Each motor of a multirotor stands on a box that holds its speed controller. Design the wall that closes one long side.

Datum: the motor's axis (x = 0) and the arm's axis (z = 0).
- M5 threads in the box's corners at x = ±101, z = +1 and -35.
- The box is 216 mm long. Its top plate's edge runs from z = 20 to 26, its floor's from -54 to -55.5; both lie flush with the corners.
- The motor's bell turns above z = 32 and overhangs the wall.
- Warm air comes down from the motor through the top plate. The controller's cooling fins reach up to z = -10.
- The wall ties the outer corner to the arm's end: a quarter of 770 N thrust, 192 N, acts upward there.

It flies in dust and light rain. 720 are needed a year.

A flat wall with openings is a laser job: 1.5 mm 6061 sheet, anodised black, with no bends.

I make it 216 x 78 mm. It then laps 2 mm over the edge of the top plate and covers the floor's edge, so both seams are closed without a flange, except at the air notch, and it stays 10 mm below the bell.

Two slots, 100 x 14 and 100 x 8 mm, open beside the controller. A notch 90 mm long and 9 mm deep in the upper edge lets out the motor's air just under the top plate.

I check the thickness at the screws. If the wall alone held the outer corner, 192 N x 202 mm = 38.8 N m would come on two screws 36 mm apart, or 1,080 N each. On 5 x 1.5 mm that is 144 MPa of bearing pressure, which 6061-T6 stands. The corners are rounded to 4 mm for the hands.

The part in FreeCAD (millimetres):

```python
"""Box side, drawn flat: x as in the brief, y is the brief's z, and the sheet's thickness runs along z from the inner face."""

import FreeCAD as App
import Part
from FreeCAD import Vector

Z = Vector(0, 0, 1)
CLEAR = {3: 3.4, 4: 4.5, 5: 5.5, 6: 6.6, 8: 9}


def pair(*points):
    """Points with their images across x = 0."""
    return [(s * x, *rest) for x, *rest in points for s in (1, -1)]


BOX_L = 216
BOX_TOP = 20
BOX_FLOOR = -54
BOX_SKIN = 1.5
POST = 14
BOX_H = BOX_TOP - BOX_FLOOR
POST_X = (BOX_L - POST) / 2
SIDE_SCREW_Z = (BOX_FLOOR + 19, BOX_TOP - 19)
BOX_SLOTS = [(-14, 100, 14), (-36, 100, 8)]  # height, length, width


def rounded_plate(y, length, width, radius):
    """A plate centred on (0, y), with its upright edges rounded."""
    box = Part.makeBox(length, width, BOX_SKIN, Vector(-length / 2, y - width / 2, 0))
    upright = [e for e in box.Edges if e.BoundBox.ZLength > BOX_SKIN / 2]
    return box.makeFillet(radius, upright)


def slot(y, length, width):
    """A round-ended slot along x, centred on (0, y)."""
    r = width / 2
    x = length / 2 - r
    wire = Part.Wire([
        Part.LineSegment(Vector(-x, y - r, 0), Vector(x, y - r, 0)).toShape(),
        Part.Arc(Vector(x, y - r, 0), Vector(x + r, y, 0), Vector(x, y + r, 0)).toShape(),
        Part.LineSegment(Vector(x, y + r, 0), Vector(-x, y + r, 0)).toShape(),
        Part.Arc(Vector(-x, y + r, 0), Vector(-x - r, y, 0), Vector(-x, y - r, 0)).toShape(),
    ])
    return Part.Face(wire).extrude(Z * BOX_SKIN)


def make_box_side():
    side = rounded_plate((BOX_TOP + BOX_FLOOR) / 2, BOX_L, BOX_H + 4, 4)
    for z, length, width in BOX_SLOTS:
        side = side.cut(rounded_plate(z, length, width, 3))
    side = side.cut(slot(BOX_TOP + 2, 90, 18))  # air from the motor
    for x, y in pair(*[(POST_X, z) for z in SIDE_SCREW_Z]):
        side = side.cut(Part.makeCylinder(CLEAR[5] / 2, BOX_SKIN, Vector(x, y, 0)))
    return side.removeSplitter()


result = make_box_side()
Part.show(result)
```
